A satellite's solar paddle turns on thin steel strips, curved across their width like a tape measure. This piece supports one strip end from below; a hollow block, 15 x 11 mm, presses from above; its underside is relieved over the last 2 mm at each end, so it too lets go of the strip 5.5 from its middle.
- Strip: 8 wide, 0.08 thick, inner radius 12. Its crest lies 2.5 above the flat mounting face.
- Clamping must not flatten the strip.
- Two M2.5 screws, 7 apart along the strip, pass through block, strip and seat. The datum is midway between them.
- The strip's free length starts 5.5 from the datum. There it must be able to bend and flatten.
- The strip passes up to 22 N mm.
- It should be impossible to fit the wrong way round.
- Sixteen a year.

If the strip were clamped flat it would lose the curve that makes it lock, so the seat's top is crowned to the same 12 mm radius. It stands 2.5 mm high at the crest and 1.2 mm at its long edges.

The seat matches the block's 15 x 11 mm outline. Its last 2 mm at each end step down to 1 mm, so support stops 5.5 mm from the middle and the strip can flatten and bend beyond. Only one end needs the step, but with both alike the seat fits either way round.

Sixteen a year suit milling from 6061-T6. Outline, steps and crown are cut from above; the flat side and the two 2.7 mm screw holes from below.

The part in CadQuery (millimetres):

```python
"""Clamp seat. Crowned to the strip's curve, so that clamping doesn't flatten it; stepped at both ends, so that it goes in either way round."""

import math
import cadquery as cq

BOTH = (1, -1)
M2_5 = 2.5
CLEAR = {M2_5: 2.7}
CLAMP = (15, 11)
CLAMP_PITCH = 7
STRIP_R = 12
SEAT = 2.5
SEAT_RELIEF = 2
SEAT_STEP = 1
HOLE_CHAMFER = 0.2

CLAMP_SCREWS = [(s * CLAMP_PITCH / 2, 0) for s in BOTH]

half_width = CLAMP[1] / 2
side_height = SEAT - STRIP_R + math.sqrt(STRIP_R**2 - half_width**2)

# crowned bar
seat = (
    cq.Workplane("YZ")
    .moveTo(-half_width, 0)
    .lineTo(half_width, 0)
    .lineTo(half_width, side_height)
    .threePointArc((0, SEAT), (-half_width, side_height))
    .close()
    .extrude(CLAMP[0] / 2, both=True)
)

# end steps
steps = (
    cq.Workplane("XY", origin=(0, 0, SEAT_STEP))
    .pushPoints([(s * CLAMP[0] / 2, 0) for s in BOTH])
    .rect(2 * SEAT_RELIEF, 2 * CLAMP[1])
    .extrude(SEAT)
)
seat = seat.cut(steps)

# screw holes, chamfered underneath
screws = cq.Workplane("XY", origin=(0, 0, -1)).pushPoints(CLAMP_SCREWS).circle(CLEAR[M2_5] / 2).extrude(SEAT + 2)
seat = seat.cut(screws).faces("<Z").edges("%CIRCLE").chamfer(HOLE_CHAMFER)

result = seat
```
